At the end of a drone's arm one body must join tube, motor, speed controller and lamp. x runs outward from the rotor's axis, z up from the tube's axis.
- Tube: 60 mm outside, ends at x = -25; the leads come through it.
- Motor: a flat flange, 146 mm across, at z = 46, set in sealant against the rain. M5 threads at x ±42, y ±39.5; two 4 mm dowels reach 10 mm down at x 52, y ±22. Three plug pins reach 6 mm down at x -56, y 0 and ±10, into the controller's socket, whose top is at z = 45.5. On the rotor's axis the shaft's retainer, 22 mm across, and its screw turn below the flange, down to z = 40.6. The motor's fan draws air up through 12 mm holes in the flange, all beyond y ±47; they stay open.
- Controller: board 107 x 62 mm, centred at x = -8, underside at z = 36. Screws at x -56 and 40, y ±26. Transistors 3 mm high beneath it need cooling; capacitors hang 20 mm down near x = 30.
- Lamp: a 65.6 mm disc stack, 5.6 mm thick, facing outward; its cover takes three M3 screws.
- Loads: 540 N lift, 32 N m about the rotor's axis.
- Rain; rotor downwash. 600 a year.

Tube, lamp and cable way share one axis, so a constant section suits all three. At 600 a year, about 97 m of profile, an extrusion die saves milling the outside. 6061-T6 extrudes well and carries heat.

The section is a 70 mm barrel with an 88 mm wide box on top and a keel below. The piece is 161 mm long. It grips the tube over 80 mm, with a 3 mm slit and two M5 screws through the keel; a key screw from above stops the tube from turning.

The controller lies in a 112 x 66 mm pocket, which the motor's flange covers completely. The floor at z = 33 meets the transistors and stays 3 mm thick over the tube. A deeper well takes the capacitors and opens into the cable way. Eight slots in each side, 7 mm deep, make fins, with 4 mm of wall left to the pocket. The flange shades most of them from the downwash; the motor's fan draws air up past them.

The part in CadQuery (millimetres):

```python
"""Pod base."""

import math
import cadquery as cq

CLEARANCE = {3: 3.4, 4: 4.5, 5: 5.5, 6: 6.6, 8: 8.4}
PITCH = {3: 0.5, 4: 0.7, 5: 0.8, 6: 1, 8: 1.25}
TUBE_D = 60
SLIT = 3
SAW_D = 63
SAW_AXIS = TUBE_D / 2 - 2 + SAW_D / 2  # from a tube's axis to the slitting saw's
POD_BACK, POD_FRONT, POD_SEAT, POD_R, POD_WAY = -105, 56, -25, 35, 56
BOX_HALF, BOX_FOOT, BOX_TOP, STEP_X, STEP_Z = 44, 20, 46, -79, 36
KEEL_HALF, KEEL_Z, KEEL_SCREW_Z, POD_CLAMP_SCREWS, POD_SLIT_X, POD_KEY_X = 9, -47, -41, (-95, -70), -42, -92
POCKET_X, POCKET, POCKET_Z, WELL_X, WELL = -8, (112, 66), 33, 12, (64, 34)  # all under the motor's flange
FIN_X, FIN_GAP, FIN_DEEP = (-68, -57, -27.5, -16.5, -5.5, 5.5, 16.5, 27.5), 7, 7
MOTOR_SCREWS = [(x, y) for x in (-42, 42) for y in (-39.5, 39.5)]
ESC_TAP = 6.5
ESC_SCREWS = [(POCKET_X + x, y) for x in (-48, 48) for y in (-26, 26)]
DOWEL, DOWELS = (4, 16), [(52, -22), (52, 22)]  # they enter the pod 4.5 before the motor's plug pins enter the controller's socket
BEZEL_SCREWS, BEZEL_TAP = ((-36, 39), (36, 39), (0, KEEL_SCREW_Z)), 7.5
LAMP_SEAT_D = 66
LAMP_BOARD = 1.6
DOME_RIM = 2
GASKET_SQUEEZED = 2
LAMP_SEAT = LAMP_BOARD + GASKET_SQUEEZED + DOME_RIM
CARRIER_FLANGE = 52


def blend(body, r, radius):
    """Rounds the hollow corners where ribs leave a barrel of radius r."""

    def hollow(edge):
        c = edge.Center()
        return abs(math.hypot(c.y, c.z) - r) < 1e-4 and min(abs(c.y), abs(c.z)) > 1e-3

    return body.edges("|X").filter(hollow).fillet(radius)


def spun(profile):
    """A turned piece from its half section (radius, z)."""
    return cq.Workplane("XZ").polyline(profile).close().revolve(360, (0, 0, 0), (0, 1, 0))


def bore(d, depth, lead):
    """The room of a hole under z = 0, with a lead-in chamfer."""
    r = d / 2
    return spun([(0, 0), (0, -depth), (r, -depth), (r, -lead), (r + lead, 0)])


def drill_depth(d, depth):
    return depth + 2 * PITCH[d]


def tapped(d, depth):
    """The room of a blind tapped hole under z = 0, with the tap drill's run-on."""
    core, end = (d - PITCH[d]) / 2, drill_depth(d, depth)
    return spun([(0, 0), (0, -end - 0.6 * core), (core, -end), (core, -depth), (d / 2, -depth), (d / 2, 0)])


def rooms(room, workplane, points):
    """A hole's room at each of the points; the workplane's normal points out of the metal."""
    return workplane.pushPoints(points).eachpoint(lambda loc: room.val().moved(loc), True)


DOWEL_HOLE = (DOWEL[0] + 0.1, DOWEL[1] - (CARRIER_FLANGE - BOX_TOP) + 1)


def bar(width, low, high):
    """A rounded bar along the whole pod."""
    return (
        cq.Workplane("YZ", origin=(POD_BACK, 0, (low + high) / 2))
        .rect(width, high - low)
        .extrude(POD_FRONT - POD_BACK)
        .edges("|X")
        .fillet(1)
    )


def rounded(size, radius):
    return cq.Sketch().rect(*size).vertices().fillet(radius)


# the extruded profile that the pod's base is cut from
base = (
    cq.Workplane("YZ", origin=(POD_BACK, 0, 0))
    .circle(POD_R)
    .extrude(POD_FRONT - POD_BACK)
    .union(bar(2 * BOX_HALF, BOX_FOOT, BOX_TOP))
    .union(bar(2 * KEEL_HALF, KEEL_Z, 0))
)
base = blend(base, POD_R, 1.5)

front = cq.Workplane("YZ", origin=(POD_FRONT, 0, 0))
back = cq.Workplane("ZY", origin=(POD_BACK, 0, 0))
top = cq.Workplane("XY", origin=(0, 0, BOX_TOP))
keel = cq.Workplane("XZ", origin=(0, 0, KEEL_SCREW_Z))

base = (
    base.copyWorkplane(front)
    .circle(POD_WAY / 2)
    .cutBlind(-(POD_FRONT - POD_BACK))
    .copyWorkplane(front)
    .circle(LAMP_SEAT_D / 2)
    .cutBlind(-LAMP_SEAT)
    .cut(rooms(bore(TUBE_D, POD_SEAT - POD_BACK, 0.5), back, [(0, 0)]))
)
base = base.cut(
    cq.Workplane("XY", origin=(STEP_X - 20, 0, STEP_Z)).box(40, 2 * BOX_HALF, BOX_TOP, centered=(True, True, False))
)

# the controller's room
base = base.cut(
    cq.Workplane("XY", origin=(POCKET_X, 0, BOX_TOP)).placeSketch(rounded(POCKET, 7)).extrude(POCKET_Z - BOX_TOP)
)
base = base.cut(cq.Workplane("XY", origin=(WELL_X, 0, POCKET_Z)).placeSketch(rounded(WELL, 7)).extrude(-POCKET_Z))

# cooling fins
base = (
    base.copyWorkplane(top)
    .pushPoints([(x, s * BOX_HALF) for x in FIN_X for s in (-1, 1)])
    .rect(FIN_GAP, 2 * FIN_DEEP)
    .cutBlind(BOX_FOOT - BOX_TOP)
)

base = base.cut(
    cq.Workplane("XZ", origin=(POD_BACK, 0, -SAW_AXIS))
    .slot2D(2 * (POD_SLIT_X - POD_BACK) + SAW_D, SAW_D)
    .extrude(SLIT / 2, both=True)
)

clamp_screws = [(x, 0) for x in POD_CLAMP_SCREWS]
base = (
    base.copyWorkplane(keel)
    .pushPoints(clamp_screws)
    .circle(CLEARANCE[5] / 2)
    .cutBlind(-KEEL_HALF)
    .copyWorkplane(keel)
    .pushPoints(clamp_screws)
    .circle(5 / 2)
    .cutBlind(KEEL_HALF)
    .copyWorkplane(cq.Workplane("XY", origin=(POD_KEY_X, 0, STEP_Z)))
    .circle(5 / 2)
    .cutBlind(-8)
    .copyWorkplane(top)
    .pushPoints(MOTOR_SCREWS)
    .circle(CLEARANCE[5] / 2)
    .cutBlind(BOX_FOOT - BOX_TOP)
)
base = (
    base.cut(rooms(bore(*DOWEL_HOLE, 0.3), top, DOWELS))
    .cut(rooms(tapped(3, ESC_TAP), cq.Workplane("XY", origin=(0, 0, POCKET_Z)), ESC_SCREWS))
    .cut(rooms(tapped(3, BEZEL_TAP), front, BEZEL_SCREWS))
)

result = base
```
